The servo that moves a drone's right elevon lies flat in the wing's underside and must be changeable from below. Design what holds it. Datum in mm: x outboard, y aft, z up from the chord plane.

- The opening in the 1 mm lower skin is 54.4 × 52.4, centred at x 1214.5, y 406.
- The servo's case fills x 1190 to 1225, y 391 to 421, z -6 to 4. Its two lugs have their upper faces at z 0 and screw holes at (1205, 387) and (1205, 425), for 2.2 mm tapping screws.
- Arm and link work outboard of the case, out to x 1238, and hang below the wing.
- The lead leaves inboard at y 406, z 1.5. Its 8 × 2.7 connector must pass.
- Keep below z 12.
- The pushrod pulls or pushes with up to 100 N at the ends of its travel, fore and aft at x 1235.5, z -11.
- Spray must not enter the wing. 150 a year.

Changing the servo from below while keeping spray out of the wing calls for a closed pocket, open only downward. I print it in PA12, so that pocket, flange and screw bosses are one piece.

The pocket has 1.2 mm walls and a 1.5 mm roof. The roof's underside is at z 4.4 and clears the case by 0.4 mm. A PA12 print can be 0.2 mm out, so with a gap of only 0.1 mm the case could meet the roof before the lugs meet their bosses. A 1.5 mm flange, 5 mm wide all round, is bonded to the inside of the skin and spreads the load.

Two bosses of 6.5 mm reach down to the lugs, with 1.7 mm pilot holes. The rod's 100 N acts 30 mm outboard of the screws and makes 3 N m. Over the 38 mm between the screws that is a pair of 80 N forces, inboard and outboard. With half of the 100 N itself, fore or aft, each screw takes 94 N sideways. The rod also acts 11 mm below the lugs, and so pulls one screw down with 29 N. So the bosses run up through the roof to get more depth.

A 9 × 4 mm slot in the inboard wall passes the connector. It is the one leak, and gets a dab of silicone.

The model, in FreeCAD:

```python
"""Right servo frame. Its x runs the other way from the brief's: outboard is negative here."""

import math
import FreeCAD as App
import Part
from FreeCAD import Vector

JOINT, TIP = 550, 1650
ROWS = [
    (0, 0, 570, 80, 40, 15, 0.24, 0.15),  # x, leading edge, trailing edge (None: on TAIL_LINE), height over and under the chord, nose radius, slope of the upper and of the lower face at the tail
    (130, 8, 563, 77, 39, 14, 0.24, 0.15),
    (220, 22, 550, 72, 37, 13, 0.235, 0.145),
    (305, 42, 529, 64, 34, 12, 0.225, 0.135),
    (390, 67, 502, 54, 29, 10, 0.21, 0.12),
    (475, 92, 468, 42, 22, 8, 0.19, 0.105),
    (520, 106, 451, 35, 18, 7, 0.175, 0.095),
    (560, 118, 443, 31, 15, 6, 0.165, 0.088),
    (606, 132, None, 28, 13, 5, 0.15, 0.08),
    (780, 184, None, 24.5, 10.5, 4, 0.125, 0.065),
    (1000, 250, None, 20.5, 9, 3.5, 0.125, 0.065),
    (1252, 325, None, 17, 7.5, 3, 0.125, 0.065),
    (1338, 353, None, 15.5, 7, 3, 0.125, 0.065),
    (1424, 388, None, 14, 6.5, 3, 0.125, 0.065),
    (1511, 428, None, 12, 6, 2.8, 0.125, 0.065),
    (1597, 475, None, 9.5, 5.3, 2.6, 0.125, 0.065),
    (TIP, 509, None, 8, 4.8, 2.5, 0.125, 0.065),
]
TAIL_LINE = (606, 448), (TIP, 609)
TAIL_EDGE = 0.6  # half the thickness of the trailing edge
TAIL_FLAT, TAIL_TAPER = 74, 0.022  # the flat faces ahead of it: their width at the joint, and its loss a mm of span
CREST = 0.38  # where each section has its full height, as a share of its curved part
SKIN = 1.0
BOND = 0.1  # bond line under a skin
LINING = SKIN + BOND
SERVO_POCKET = (1214.5, 406, 54, 52, 0)
CORNER = 1.5
WALL = 1.5  # printed walls
ELEVON_SERVO_AT = (1225, 398, -1)
SERVO = (10, 30, 35)  # 10 mm wing servo: thickness, length, height
SERVO_LUGS = ((-11, -20), (27, -20))
SERVO_LUG_T = 2
SERVO_LEAD = (406, 1.5)
SERVO_PLUG_WAY = 9
SERVO_HEADROOM = 0.4  # between case and roof, so that the lugs seat first though a print is 0.2 mm out


def along(line, x):
    """The y of a straight line in plan at x."""
    (x0, y0), (x1, y1) = line
    return y0 + (y1 - y0) * (x - x0) / (x1 - x0)


def between(rows, x):
    """A row's values at any x, on curves that pass through the rows and never overshoot them."""
    i = min(sum(r[0] <= abs(x) for r in rows), len(rows) - 1) - 1
    rate = lambda j, c: (rows[j + 1][c] - rows[j][c]) / (rows[j + 1][0] - rows[j][0])

    def slope(j, c):
        a, b = rate(j - 1, c) if j else 0, rate(min(j, len(rows) - 2), c)
        return 2 * a * b / (a + b) if a * b > 0 else 0

    h = rows[i + 1][0] - rows[i][0]
    t = (abs(x) - rows[i][0]) / h
    return [(1 + 2 * t) * (1 - t) ** 2 * rows[i][c] + t * (1 - t) ** 2 * h * slope(i, c) + t * t * (3 - 2 * t) * rows[i + 1][c] + t * t * (t - 1) * h * slope(i + 1, c) for c in range(1, len(rows[0]))]


def station(x):
    return between([(*r[:2], r[2] or along(TAIL_LINE, r[0]), *r[3:]) for r in ROWS], x)


def height(x, y, side):
    """The aerofoil: how far its upper (side 1) or lower (-1) face lies from the chord. A round nose runs into a flat tail."""
    lead, trail, top, bottom, nose, top_slope, bottom_slope = station(x)
    peak, slope = (top, top_slope) if side > 0 else (bottom, bottom_slope)
    flat = TAIL_FLAT - max(abs(x) - JOINT, 0) * TAIL_TAPER
    run = trail - flat - lead
    v, w = 1 - max(y - lead, 0) / run, 1 - CREST
    if v <= 0:
        return TAIL_EDGE + slope * (trail - y)
    a = TAIL_EDGE + slope * flat
    b = a / 2 + slope * run
    n = math.sqrt(2 * nose * run) - a - b
    c = (peak / math.sqrt(CREST) - a - b * w - n * w**7) / (w**2 - w**7)
    return math.sqrt(1 - v) * (a + b * v + c * v**2 + (n - c) * v**7)


def rise(x, y, side):
    return (height(x, y + 1e-4, side) - height(x, y - 1e-4, side)) / 2e-4


def level(x, y, depth=0, side=-1):
    """The z of the surface that lies depth under the outer face."""
    return side * (height(x, y, side) - depth * math.hypot(1, rise(x, y, side)))


def frame_of(hatch):
    return App.Placement(Vector(hatch[0], hatch[1], 0), App.Rotation(Vector(0, 0, 1), hatch[4]))


def prism(hatch, grow, radius, z0=-150, z1=150):
    """A hatch's outline in plan, grown all round, as an upright block with round corners."""
    w, l = hatch[2] + 2 * grow, hatch[3] + 2 * grow
    block = Part.makeBox(w, l, z1 - z0, Vector(-w / 2, -l / 2, z0))
    block = block.makeFillet(radius, [e for e in block.Edges if e.BoundBox.ZLength > 1])
    return block.transformed(frame_of(hatch).toMatrix())


def inside(hatch, depth, grow=2, side=-1):
    """Over a hatch and grow round it: all that lies more than depth inside the lower (or upper) face."""
    w, l, wires = hatch[2] + 2 * grow, hatch[3] + 2 * grow, []
    across, lengthwise = max(round(w / 20), 4), max(round(l / 12), 6)
    for i in range(across + 1):
        plan = [frame_of(hatch).multVec(Vector(w * (i / across - 0.5), l * (k / lengthwise - 0.5), 0)) for k in range(lengthwise + 1)]
        points = [Vector(p.x, p.y, level(p.x, p.y, depth, side)) for p in plan]
        far = [points[-1], plan[-1] - Vector(0, 0, 120 * side), plan[0] - Vector(0, 0, 120 * side), points[0]]
        curve = Part.BSplineCurve()
        curve.interpolate(Points=points, Parameters=[float(k) for k in range(len(points))])
        wires.append(Part.Wire([curve.toShape(), *Part.makePolygon(far).Edges]))
    return Part.makeLoft(wires, True)


def layer(hatch, block, outer, inner, grow=2, side=-1):
    """The piece of belly (or back) within block, between two depths."""
    return block.common(inside(hatch, outer, grow, side)).cut(inside(hatch, inner, grow + 1, side))


def rod_z(d, z0, z1, spot):
    return Part.makeCylinder(d / 2, z1 - z0, Vector(spot[0], spot[1], z0))


def make_left_servo_frame():
    x, y, z = ELEVON_SERVO_AT
    floor, spots = z + SERVO[0] / 2 + SERVO_HEADROOM, [(x + dx, y + dy) for dy, dx in SERVO_LUGS]
    frame = prism(SERVO_POCKET, 0, CORNER, z1=floor + WALL).common(inside(SERVO_POCKET, 0))
    frame = frame.fuse(layer(SERVO_POCKET, prism(SERVO_POCKET, 5, 4, z1=100), LINING, LINING + WALL, 7))
    frame = frame.cut(prism(SERVO_POCKET, -1.2, 0.5, z1=floor))
    frame = frame.fuse([rod_z(6.5, z + SERVO_LUG_T / 2, floor + 3, spot) for spot in spots]).removeSplitter()
    slot = Part.makeBox(45 - SERVO[2], SERVO_PLUG_WAY, 4, Vector(x - 45, SERVO_LEAD[0] - SERVO_PLUG_WAY / 2, SERVO_LEAD[1] - 2))
    return frame.cut([*(rod_z(1.7, z, floor + 1.6, spot) for spot in spots), slot])  # the lead's connector is drawn out through this slot, which a dab of silicone seals


part = make_left_servo_frame()

result = part.mirror(Vector(0, 0, 0), Vector(1, 0, 0))
Part.show(result)
```
